A crash stopper is fixed to the outside of a square steel tube, and the tube's 8 mm wall needs support behind it. Measured from the tube's end and its mid-height, four M12 screws enter at 23 and 45 mm, 39 mm up and down, and two 16 mm dowels at 34 mm, 18 mm up and down. Screws reach 25 mm below the outer face, dowels 20 mm. In a crash each dowel pushes 75 kN towards the tube's end, and the screws farther from that end pull 63 kN each. The tube's end cover also needs two M4 threads here, 55 mm up and down, 8 mm inside the wall. The inner flat is 176 mm high. M8 rail screws also come through this wall, 80 mm up and down, 7 and 107 mm from the tube's end. We need 300 a year.

The wall alone is too thin. A dowel would press on it with 75,000 / (16 × 8) = 586 MPa, and 63 kN on 8 mm of M12 thread, 7/8 of it metal where it would strip, gives 63,000 / (π × 12 × 8 × 7/8) = 239 MPa in shear, over the 205 MPa or so at which S355 yields. With this plate behind the wall the dowel bears over 20 mm at 234 MPa, and the thread over 25 mm at 76 MPa.

I saw it from 150 x 20 mm flat bar in S355, 130 mm long, and weld it in flush with the tube's end. The 150 mm height takes in the cover's threads and leaves 13 mm above and below for the weld. The rail screws pass 1 mm from the plate's edges, so their holes run through that weld and are drilled and tapped after it. At 20 mm thick it holds the dowels' 12 mm and the screws' 17 mm with metal to spare. Threads and dowel holes are cut after welding, through wall and plate together, so that they line up. The dowel holes are a press fit.

CAD program (OpenSCAD, mm):

```openscad
/* Stopper backing. It lies on the inside of the tube's wall at z = 0, and z points out through the wall. x runs towards the tube's end,
which is at x = 74; y = 0 is the tube's mid-height. */

$fn = 96;
eps = 0.01;

PITCH = [[4, 0.7], [5, 0.8], [6, 1], [8, 1.25], [10, 1.5], [12, 1.75]];  // ISO metric coarse
TAP_DRILL = [[4, 3.3], [5, 4.2], [6, 5], [8, 6.8], [10, 8.5], [12, 10.2]];
RUN_OUT = 3;  // pitches that a blind hole is drilled past its thread
TUBE_L = 2440;
// a bar on the opposite wall of the tube's mouth, for the end cover's other two screws
LUG_L = 150;
LUG = 16;
LUG_HOLES = 110;
// this plate is as high as that bar; its M4 threads take two of the end cover's screws
BACKING_L = 130;
BACKING_T = 20;
BACKING_THREAD = 12;
STOP_X = 1146;  // the face that carries the buffers
STOP_HOLES = [for (x = [29, 51], y = [-39, 39]) [x, y]];
STOP_DOWELS = [[40, -18], [40, 18]];
STOP_DOWEL = [16, 40];  // ISO 8734; they take the blow in shear
DOWEL_SEAT = STOP_DOWEL[0] - 0.02;

// A hole down from the origin.
module bore(d, depth) {
    translate([0, 0, -depth])
        cylinder(d = d, h = depth + eps);
}

// A blind thread with its run-out.
module tapped(d, depth) {
    bore(d, depth);
    bore(lookup(d, TAP_DRILL), depth + RUN_OUT * lookup(d, PITCH));
}

BACKING_END = TUBE_L / 2 - STOP_X;

module backing() {
    difference() {
        translate([BACKING_END - BACKING_L, -LUG_L / 2, -BACKING_T])
            cube([BACKING_L, LUG_L, BACKING_T]);
        for (p = STOP_HOLES)  // M12
            translate(p) bore(12, BACKING_T + eps);
        for (p = STOP_DOWELS)  // P7
            translate(p) bore(DOWEL_SEAT, BACKING_T + eps);
        for (s = [-1, 1])
            translate([BACKING_END, s * LUG_HOLES / 2, -LUG / 2])
                rotate([0, 90, 0])
                    tapped(4, BACKING_THREAD);
    }
}

backing();
```
